This is the sliding pin that holds a turning ring at its index, 200 a year. It works in a greased sleeve.

Take the step inside the sleeve as datum. In front of it is a guide bore, 7.48 mm after plating and 13.5 mm long. Behind it is a 9 mm chamber, closed by a plug 19.5 mm from the step. At rest the pin is held by the step and reaches 18.1 mm in front of it. It must be able to retreat 5 mm and no more.

A spring of 8.6 mm outside and 6 mm inside diameter pushes it with 37 to 86 N; fully closed, the spring is 11 mm long.

The tip rides over a 60 HRC steel track from either side, with 59 N along it on the crest, then centres itself in a 120° conical recess, whose rim is rounded to a 3 mm radius. Leaving the recess puts up to 90 N across it if the grease has gone.

Riding from either side and self-centring both point to a half-ball nose, here of 3.72 mm radius. At 59 N it presses on the crest with about 2.2 GPa, and with about 3 GPa where the crest rounds into the recess, so the pin is 100Cr6 hardened to 62 HRC, turned first and ground after.

A diameter of 7.44 mm leaves 0.04 mm of play in the guide. The collar, 8.8 mm across and 1.5 mm thick, rests on the step and gives the spring its seat.

Behind it a 5 mm stem runs inside the spring with 0.5 mm clearance all round. At 13 mm long it meets the plug after exactly 5 mm, while the spring still has 2 mm before it closes.

A groove 1 mm wide and 0.3 mm deep in front of the collar lets the grinding wheel run out. The stem's foot has a 0.5 mm radius, because sharp inside corners crack in hardening.

The model, in build123d:

```python
"""Plunger. Stem, collar and a half-ball nose

Z runs from the stem's free end to the tip; the sleeve's step, where the collar rests, is at Z = 14.5.
"""

from build123d import *

LEAD_IN = 0.3  # chamfer where a piece enters
SLEEVE_L = 41  # the sleeve's whole length
CAP_L = 8
STROKE = 5
SPRING_FITTED = 18
NOSE_D, COLLAR_D, COLLAR_L, STEM_D = 7.44, 8.8, 1.5, 5  # 0.04 of play in the plated guide
NOSE_OUT = 4.6  # at rest the tip stands this far out of the sleeve
ROOT_R, UNDERCUT = 0.5, 0.3  # inside corners of hardened pieces
STEM_L = SPRING_FITTED - STROKE  # meets the end plug before the spring closes
PLUNGER_L = SLEEVE_L + NOSE_OUT - CAP_L - STROKE

r, shoulder = NOSE_D / 2, STEM_L + COLLAR_L
with BuildPart() as plunger:
    with BuildSketch(Plane.XZ):
        with BuildLine():
            Polyline((0, PLUNGER_L), (0, 0), (STEM_D / 2 - LEAD_IN, 0), (STEM_D / 2, LEAD_IN), (STEM_D / 2, STEM_L),
                     (COLLAR_D / 2, STEM_L), (COLLAR_D / 2, shoulder), (r, shoulder), (r, PLUNGER_L - r))
            CenterArc((0, PLUNGER_L - r), r, 0, 90)
        make_face()
    revolve(axis=Axis.Z)
    fillet(plunger.edges().filter_by(GeomType.CIRCLE).filter_by_position(Axis.Z, STEM_L, STEM_L).sort_by(SortBy.RADIUS)[0], ROOT_R)
    # Run-out for the grinding wheel
    with BuildSketch(Plane.XZ):
        with Locations((r - UNDERCUT + COLLAR_D / 2, shoulder + ROOT_R)):
            SlotOverall(COLLAR_D, 2 * ROOT_R)
    revolve(axis=Axis.Z, mode=Mode.SUBTRACT)

result = plunger.part
```
